Two posts carry the mast-side frame of a forklift work platform, and the screen above it slides over square bars that stand 200 mm out of their tops.

- Heights are from the floor sheet. The post stands against a toe board folded up from the floor with a 3 mm inside radius.
- An M8 screw holds it to the toe board at 53 mm. Others hold the side frame at 571.5 and 1,046.5 mm. All run fore and aft.
- A sill at 92.5 mm and a top rail at 1,046.5 mm, both 25 mm square tube, are welded to its inner side.
- The screen's frame rests on the post's top at 1,059 mm.
- A 20 mm square bar fills its upper 150 mm and is drilled for the top screw. The bar must be fixed at the mouth and near its foot.
- The bar brings in up to 510 N·m fore and aft (an estimate).
- 2,000 a year, two per platform.

A 20 mm bar has to slide inside and 25 mm rails have to meet it flush, so the post is 25 × 25 × 2 mm tube. It is 21 mm clear inside.

It is sawn square to 1,055 mm. The foot then hangs 4 mm above the floor, clear of the 3 mm fold, and the open end drains the tube.

Two 14.25 mm cross holes take sleeves, so that the lower screws cannot crush the tube. At the top screw the solid bar does that job and a plain 9 mm hole is enough. An 8 mm hole in the inner side, 125 mm below the mouth, is for plug-welding the bar's foot.

Below the bar the tube works alone. If the moment fades to nothing at the middle screw, about 360 N·m is left there: 293 MPa on 1,230 mm³. That calls for S355, and a test.

The model, in CadQuery:

```python
"""Rear post, lying along x. Its foot is at x = 0, 4 mm above the floor sheet; the _Z heights are from the ground."""

import cadquery as cq

BOLT_HOLE = 9
CASTOR_H = 100
POCKET_H = 70
TRAY_H = 108
TRAY_Z = CASTOR_H + POCKET_H
TOE_Z = TRAY_Z + TRAY_H
ANGLE_H = 104
TUBE = 25
WALL, TUBE_R = 2, 3
SLEEVE_D = 14
SLEEVE_PLAY = 0.25
POST_H, SIDE_H, TOP_Z = 1055, 500, 1232
FOOT_Z = TOP_Z - POST_H
POST_BOLT_Z = TOE_Z - ANGLE_H / 2
MID_Z = TOP_Z - SIDE_H + TUBE / 2
SPIGOT_IN = 150
PLUG_D, PLUG_DROP = 8, SPIGOT_IN - 25  # a spigot is welded round the mouth of its rear post, ground flush, and plug-welded at its foot

# Square tube along x; +y is the inside of its frame
bore = (
    cq.Workplane("YZ")
    .rect(TUBE - 2 * WALL, TUBE - 2 * WALL)
    .extrude(POST_H)
    .edges("|X")
    .fillet(TUBE_R - WALL)
)
post = cq.Workplane("YZ").rect(TUBE, TUBE).extrude(POST_H).edges("|X").fillet(TUBE_R).cut(bore)

sleeve_holes = (
    cq.Workplane("XY")
    .pushPoints([(z - FOOT_Z, 0) for z in (POST_BOLT_Z, MID_Z)])
    .circle((SLEEVE_D + SLEEVE_PLAY) / 2)
    .extrude(TUBE, both=True)
)
plug_hole = cq.Workplane("XZ").center(POST_H - PLUG_DROP, 0).circle(PLUG_D / 2).extrude(-TUBE)
bolt_hole = (
    cq.Workplane("XY")
    .center(POST_H - TUBE / 2, 0)
    .circle(BOLT_HOLE / 2)
    .extrude(TUBE, both=True)
)

result = post.cut(sleeve_holes).cut(plug_hole).cut(bolt_hole)
```
